Inside an instrument that photographs a sample plate from above, a deck separates the plate's bay from the optics and electronics. Sizes in mm: x back from the housing seam, y left from the middle.

- It rests on two wall flanges, inner edges at y = ±105, with M4 nuts at x = 34, 189, 344, y = ±117. End panels stand at x = 2 and 374.5.
- The camera must see a field of 69 x 105 (x by y) centred on x = 85, y = 0. A lens 84 x 120 lies over it, under a frame screwed at y = ±66. A felt seal is glued below.
- M4 fixings from above: optics at x = 11 and 231, y = -35 and 75; converter at x = 72 and 158, y = -100.
- Circuit board on M3 standoffs at (249, ±94), (367, ±94), (367, -18), (325, 92), (288, 30), (251, -32).
- Load: about 3 kg in all, estimated.
- Dry indoor air. 1,200 a year.

Both long edges rest on wall flanges, so the deck can stay a flat sheet with no folds. One laser-cut blank of galvanised steel, 371.5 x 250 mm, does the job.

Two millimetres is enough. With 30 N taken at mid-span and the section reduced by the opening, bending is 30 x 210 / 4 / (295 x 2² / 6) = 8 MPa.

The opening is 76 x 112 mm. It clears the camera's field by 3.5 mm on every side and still leaves a 4 mm ledge under each edge of the lens. The same rim gives the felt seal its seat below.

Eight M4 nuts and eight M3 standoffs are pressed into the sheet. Optics, lens frame, converter and board can then all be screwed down from above, after the deck has closed off the bay below. The outline stops 0.5 mm short of both end panels, so it fits between them.

The model, in FreeCAD:

```python
"""Deck."""

import FreeCAD as App
import Part
from FreeCAD import Vector

COVER_L, COVER_T, SEAM = 378, 1.5, 0.5
SHEET = 2
LEG = 20
DECK_Z = 260
BAY_Y = 105
FLANGE_Y = 117
WELL_X = 85
OPTIC_X0 = 33
OPTIC_X1 = 209
FRESNEL_W = 84
FRESNEL_L = 120
BOARD_W = 130
BOARD_L = 200
BOARD_X = 308
REAR_X, DECK_TOP = COVER_L - COVER_T - SHEET, DECK_Z + SHEET


def grid(place, dx, dy, nx=2, ny=2):
    return [place + Vector(dx * (i - (nx - 1) / 2), dy * (j - (ny - 1) / 2), 0) for i in range(nx) for j in range(ny)]


AT_FRESNEL = Vector(WELL_X, 0, DECK_Z)
AT_CONVERTER = Vector(115, -100, DECK_Z)
AT_BOARD = Vector(BOARD_X, 0, DECK_Z)
DECK_SCREWS = grid(Vector(COVER_L / 2, 0, DECK_Z), 155, 2 * FLANGE_Y, 3)
OPTIC_SCREWS = grid(Vector((OPTIC_X0 + OPTIC_X1) / 2, 20, DECK_Z), OPTIC_X1 - OPTIC_X0 + 44, 110)
CONVERTER_SCREWS = grid(AT_CONVERTER, 86, 0, 2, 1)
FRAME_SCREWS = grid(AT_FRESNEL, 0, FRESNEL_L + 12, 1)
BOARD_SCREWS = grid(AT_BOARD, BOARD_W - 12, BOARD_L - 12) + [AT_BOARD + Vector(x, y, 0) for x, y in ((59, -18), (17, 92), (-20, 30), (-57, -32))]
NUTS = OPTIC_SCREWS + CONVERTER_SCREWS + FRAME_SCREWS


def slab(x0, x1, y0, y1, z0, z1, r):
    """A box with its upright edges rounded."""
    box = Part.makeBox(x1 - x0, y1 - y0, z1 - z0, Vector(x0, y0, z0))
    return box.makeFillet(r, [e for e in box.Edges if abs(e.Vertexes[0].Z - e.Vertexes[-1].Z) > 0.1])


def holes(d, places):
    """Drills through the sheet, 1 mm proud of it on both sides."""
    return [Part.makeCylinder(d / 2, SHEET + 2, p - Vector(0, 0, 1)) for p in places]


deck = slab(SHEET + SEAM, REAR_X - SEAM, -BAY_Y - LEG, BAY_Y + LEG, DECK_Z, DECK_TOP, 3)
well_w, well_l = FRESNEL_W - 8, FRESNEL_L - 8
well = slab(WELL_X - well_w / 2, WELL_X + well_w / 2, -well_l / 2, well_l / 2, DECK_Z - 1, DECK_TOP + 1, 3)
deck = deck.cut([well] + holes(5, DECK_SCREWS) + holes(5.4, NUTS) + holes(4.2, BOARD_SCREWS))

result = deck
Part.show(result)
```
